This is the fixed core of a drone's rotor motor: it holds the stator and both shaft bearings on a flat mount, from whose face all heights are taken. The mount offers a 44 mm recess 1.7 mm deep and M5 threads on a 41 mm square; the stator has a 78 mm bore and is 33 mm high from 9 mm up, with windings 3.5 mm beyond each end, and bearings of 25 x 37 x 7 mm start at 4 and 37 mm. A magnet ring with a 106 mm bore spins round it from 6 mm up, and three 5 mm leads go down 46.5 mm from the axis, 7 mm apart. It takes 15 N m of torque and 195 N of lift, must shed heat and rainwater, and is made 160,000 times a year.

The stator and the shaft must share one axis, because the magnets run close to the stator. One casting with its stator and bearing seats turned in one chucking gives that. Die-cast A380 suits the volume and takes heat from the stator.

A hub carries the bearings, with a 34 mm bore between them that leaves a shoulder for each. Their seats are 37.03 mm, so the outer rings slide in on retaining compound. A second, thin tube carries the stator at 77.96 mm, against a shoulder at 9 mm. Glued there, 15 N m shears the bond at only 0.05 MPa. Four ribs join the two tubes.

The flange is 3 mm thick and 104 mm across, and ends below the magnet ring. Its 1.5 mm pilot centres the motor on the mount. Eleven 7 mm holes let cooling air through wherever the mount does not cover them, and an open notch passes the leads.

Water would stand between the ribs, so a window at the foot of the stator's seat drains each pocket.

The part in FreeCAD (millimetres):

```python
"""Motor base."""

from math import cos, radians, sin, tan
import FreeCAD as App
import Part
from FreeCAD import Vector

UP = Vector(0, 0, 1)
SIDES = (1, -1)
DRAFT = 1.5
STATOR_BORE = 78
STATOR_H = 33
STATOR_Z = 9
BEARING_D = 37
BEARING_W = 7
BEARING_Z = (4, 37)
BASE_R, BASE_T, PILOT_D, PILOT_H, HUB_BORE, HUB_TOP = 52, 3, 44, 1.5, 34, 44
WEEP_L, WEEP_W, WEEP_TOP, WEEP_R = 9, 5, 7, 38.3  # a window at the foot of the stator's seat drains each pocket between the ribs
MOTOR_HOLES = 41
LEAD_R = 46.5
LEAD_YS = (-7, 0, 7)
BEARING_SEAT = BEARING_D + 0.03
STOCK = 0.5
PHASE_D = 5


def slope(angle):
    return tan(radians(angle))


def polar(radius, angle):
    return radius * cos(radians(angle)), radius * sin(radians(angle))


def grid(across, along):
    return [(sx * across / 2, sy * along / 2) for sx in SIDES for sy in SIDES]


def turned(profile):
    """A solid of revolution about z through points (radius, z)."""
    points = [Vector(r, 0, z) for r, z in profile]
    return Part.Face(Part.makePolygon(points + points[:1])).revolve(Vector(0, 0, 0), UP, 360)


def peg(d, z0, z1, draft, x, y):
    """A round core pin, d across at z0, that narrows toward z1."""
    height = abs(z1 - z0)
    return Part.makeCone(d / 2, d / 2 - height * slope(draft), height, Vector(x, y, z0), Vector(0, 0, z1 - z0))


def outline(width, depth, radius, z):
    """A rectangle about the z axis, with round corners if it has a radius."""
    x, y = width / 2 - radius, depth / 2 - radius
    corners = [Vector(x, y, z), Vector(-x, y, z), Vector(-x, -y, z), Vector(x, -y, z)]
    if not radius:
        return Part.makePolygon(corners + corners[:1])
    arcs = [Part.makeCircle(radius, c, UP, 90 * i, 90 * (i + 1)) for i, c in enumerate(corners)]
    edges = []
    for i, arc in enumerate(arcs):
        following = arcs[(i + 1) % 4]
        edges += [arc, Part.makeLine(arc.Vertexes[-1].Point, following.Vertexes[0].Point)]
    return Part.Wire(edges)


def pad(width, depth, radius, z0, z1, draft=DRAFT, r=0, angle=0):
    """A block with round corners, of that size at z0, that narrows toward z1; it stands at radius r, turned by angle about z."""
    inset = abs(z1 - z0) * slope(draft)
    foot = outline(width, depth, radius, z0)
    end = outline(width - 2 * inset, depth - 2 * inset, radius - inset if radius else 0, z1)
    block = Part.makeLoft([foot, end], True, True)
    return block.translated(Vector(r, 0, 0)).rotated(Vector(0, 0, 0), UP, angle)


BASE_HOLES = [Part.makeCylinder(5.5 / 2, BASE_T + 1, Vector(x, y, -0.5)) for x, y in grid(MOTOR_HOLES, MOTOR_HOLES)]
BASE_CORE_Z = 24
BASE_RIBS = [22.5 + 90 * k for k in range(4)]


def weep_cores():
    return [pad(WEEP_L, WEEP_W, 2, -1, WEEP_TOP, 3, WEEP_R, rib + 45) for rib in BASE_RIBS]


def cast_motor_base():
    seat, bore, top = STATOR_BORE / 2, HUB_BORE / 2, STATOR_Z + STATOR_H
    base = turned([(bore - 0.4, -PILOT_H - STOCK), (PILOT_D / 2 + 0.4, -PILOT_H - STOCK), (PILOT_D / 2 + 0.6, -STOCK), (BASE_R + 0.1, -STOCK), (BASE_R - 0.1, BASE_T),
                   (seat + 1.8, BASE_T), (seat + 1.5, STATOR_Z + STOCK), (seat + 1, STATOR_Z + STOCK), (seat + 0.3, top), (seat - 2, top), (seat - 3.2, BASE_T),
                   (22.4, BASE_T), (21.4, HUB_TOP + STOCK), (bore - 0.4, HUB_TOP + STOCK), (bore - 1.1, BASE_CORE_Z)])
    base = base.fuse([pad(16, 2.8, 0, BASE_T, 26, 1.2, 29, rib) for rib in BASE_RIBS]).removeSplitter()
    base = base.cut(weep_cores())
    base = base.cut([peg(7, BASE_T, -1, 3, *polar(LEAD_R, a)) for a in range(30, 331, 30)])  # cooling air
    return base.cut(pad(20, 2 * LEAD_YS[-1] + PHASE_D + 3, 3.5, BASE_T, -1, 3, BASE_R))  # open way for the phase leads


seat, bore, race = STATOR_BORE / 2, HUB_BORE / 2, BEARING_SEAT / 2
low, high = BEARING_Z[0] + BEARING_W, BEARING_Z[1]
base = cast_motor_base()
base = base.cut(turned([(0, -5), (60, -5), (60, 0), (PILOT_D / 2 - 0.03, 0), (PILOT_D / 2 - 0.03, -PILOT_H), (race + 0.5, -PILOT_H), (race, 0.5 - PILOT_H), (race, low), (bore, low),
                        (bore, high), (race, high), (race, HUB_TOP - 0.5), (race + 0.5, HUB_TOP), (30, HUB_TOP), (30, 50), (0, 50)]))
base = base.cut(turned([(seat - 0.02, STATOR_Z), (45, STATOR_Z), (45, 45), (seat - 3.52, 45), (seat - 0.02, STATOR_Z + STATOR_H - 0.5)]))
base = base.cut(BASE_HOLES)

result = base.removeSplitter()
Part.show(result)
```
